Each arm of a folding drone has a joint whose two halves, side by side, form one cone when the arm is open. Your part goes round them, draws them together without play, and is worked by hand in wet gloves.

Distances run outward along the arm from the joint face. The cone is 50.4 mm across at 22 and 48.6 mm at 32. An O-ring of 2 mm cord sits in a groove 45 mm across, from 34 to 37, and should be squeezed by about a tenth to stop the part from shaking loose. An M48 x 2 male thread runs from 37 to 58. The hinge fills the space up to 18, and screw heads stand in the way from 69. To fold, the cone must be wholly uncovered while the part stays on its thread.

Worst case, at full thrust, the halves push across the cone with 4.6 kN. Fertiliser and dust are normal. 2,400 a year.

A ring with a precise cone and thread on one axis is a turned part. Fluted 6061-T6 bar is sawn to length, so the grip comes with the stock: 18 flutes, 1.2 mm deep, on 58 mm. Hard anodising protects cone and thread from wear and fertiliser.

The sleeve reaches from 21 to 55 mm, clear of the hinge. Its cone matches the joint's, about 5 degrees a side. A plain 48.6 mm bore follows over the O-ring; the 1.8 mm left above the groove squeezes the 2 mm cord by a tenth. The thread fills the last 15 mm.

Backed off by 14 mm, or seven turns, it just reaches the screw heads at 69 mm. Its front edge is then at 35 mm and the cone is free, while the last of the thread still holds.

Under the flutes the wall over the cone is 2.6 to 3.5 mm. Taken as plain tension on both sides, 4.6 kN over 2 x 10 x 3.05 mm² gives 75 MPa, well below yield. The outside tapers toward the arm, down to 51.5 mm.

CAD program (CadQuery, mm):

```python
"""Lock sleeve. Thread, cone and O-ring run in silicone grease; the O-ring, squeezed by a tenth, drags 0.4 N m."""

import cadquery as cq

CONE_X = (22, 32)
CONE_D = (50.4, 48.6)
LOCK_D = 48
SLEEVE_X = (21, 55)
SLEEVE_D = 58
SLEEVE_THREAD_X = 40
FLUTES, FLUTE_R, FLUTE_DEPTH = 18, 4, 1.2


def turned(profile):
    """A body of revolution from corners (diameter, place along the axis)."""
    points = [(d / 2, z) for d, z in profile]
    return cq.Workplane("XZ").polyline(points).close().revolve(360, (0, 0, 0), (0, 1, 0))


SLEEVE_OUTSIDE = [(SLEEVE_D - 3, SLEEVE_X[0]), (SLEEVE_D, SLEEVE_X[0] + 1.5), (SLEEVE_D, SLEEVE_X[1] - 12), (SLEEVE_D - 6.5, SLEEVE_X[1])]
SLEEVE_INSIDE = [(CONE_D[0] + 1, SLEEVE_X[0]), *zip(CONE_D, CONE_X), (CONE_D[1], SLEEVE_THREAD_X)]

flutes = (
    cq.Workplane("XY")
    .polarArray(SLEEVE_D / 2 + FLUTE_R - FLUTE_DEPTH, 0, 360, FLUTES)
    .circle(FLUTE_R)
    .extrude(SLEEVE_X[1])
)

sleeve = turned([*SLEEVE_OUTSIDE, (LOCK_D, SLEEVE_X[1]), (LOCK_D, SLEEVE_THREAD_X), *reversed(SLEEVE_INSIDE)]).cut(flutes)

result = sleeve
```
